Top rail along one side of a power unit's frame on a barge.

- Measured from one end: it fits between two corner uprights 1,500 mm apart, and a middle upright supports it at 750 mm.
- A sheet roof lies on it, held by M6 screws at 355 and 1,145 mm.
- A control cabinet of up to 30 kg hangs under it by M6 screws at 860 and 1,200 mm. These are driven from inside the cabinet, and nobody can reach behind them.
- The unit, up to 2 t, is lifted by eyes on its four corners with slings at 60°, which push the corners inward.
- The opposite side needs the same rail, though no cabinet hangs there.
- Vibration from a 90 kW motor; rain and spray.
- Volume: 12 a year.

The screws settle the wall. With no way to hold a nut, the threads must be in the rail itself, and a 6 mm wall gives an M6 screw one full diameter of thread. I choose 60 × 60 × 6 square tube in S235. It has flat faces for roof and cabinet and welds squarely to the uprights.

Lifting asks little of it. Each corner is pushed in with 2,000 × 9.81 / 4 / tan 60° = 2.8 kN, about 2 MPa over the section. The cabinet's 30 kg hangs within one 750 mm span.

The tube is sawn to 1,500 mm and drilled in a jig: two tapped holes on top for the roof, two underneath for the cabinet. I drill the cabinet's holes in both rails, so there is only one piece to make and stock.

The part in CadQuery (millimetres):

```python
"""Side rail, drawn along z from the end that its holes are measured from.

Its top faces +y: here PORT points up, to the roof, and STARBOARD down, to the cabinet.
"""

import cadquery as cq

UPRIGHT = (80, 80, 4)
UPRIGHT_XY = (390, 790)
RAIL = (60, 60, 6)
ROOF_SCREWS = (2 * UPRIGHT_XY[0], UPRIGHT_XY[1], 2, 2)
CONTROL_AT = (285, -280, 810)

PORT = (0, 1, 0)
STARBOARD = (0, -1, 0)


def hollow_section(size, length, *holes):
    """Cold-formed hollow section along z; holes are (diameter, point on a wall, outward way)."""
    w, h, wall = size
    bore = (
        cq.Workplane("XY")
        .rect(w - 2 * wall, h - 2 * wall)
        .extrude(length)
        .edges("|Z")
        .fillet(wall)
    )
    tube = cq.Workplane("XY").rect(w, h).extrude(length).edges("|Z").fillet(2 * wall).cut(bore)
    for d, point, way in holes:
        plane = cq.Plane(origin=point, xDir=(0, 0, 1), normal=way)
        tube = tube.cut(cq.Workplane(plane).circle(d / 2).extrude(-(wall + 1)))
    return tube


SIDE_RAIL_L = 2 * UPRIGHT_XY[1] - UPRIGHT[1]
HANG_XS = (-170, 170)
ROOF_HOLES = [(0, RAIL[1] / 2, SIDE_RAIL_L / 2 + way * ROOF_SCREWS[1] / 2) for way in (-1, 1)]
HANG_HOLES = [(0, -RAIL[1] / 2, SIDE_RAIL_L / 2 - CONTROL_AT[1] - x) for x in HANG_XS]

result = hollow_section(RAIL, SIDE_RAIL_L, *[(6, p, PORT) for p in ROOF_HOLES], *[(6, p, STARBOARD) for p in HANG_HOLES])
```
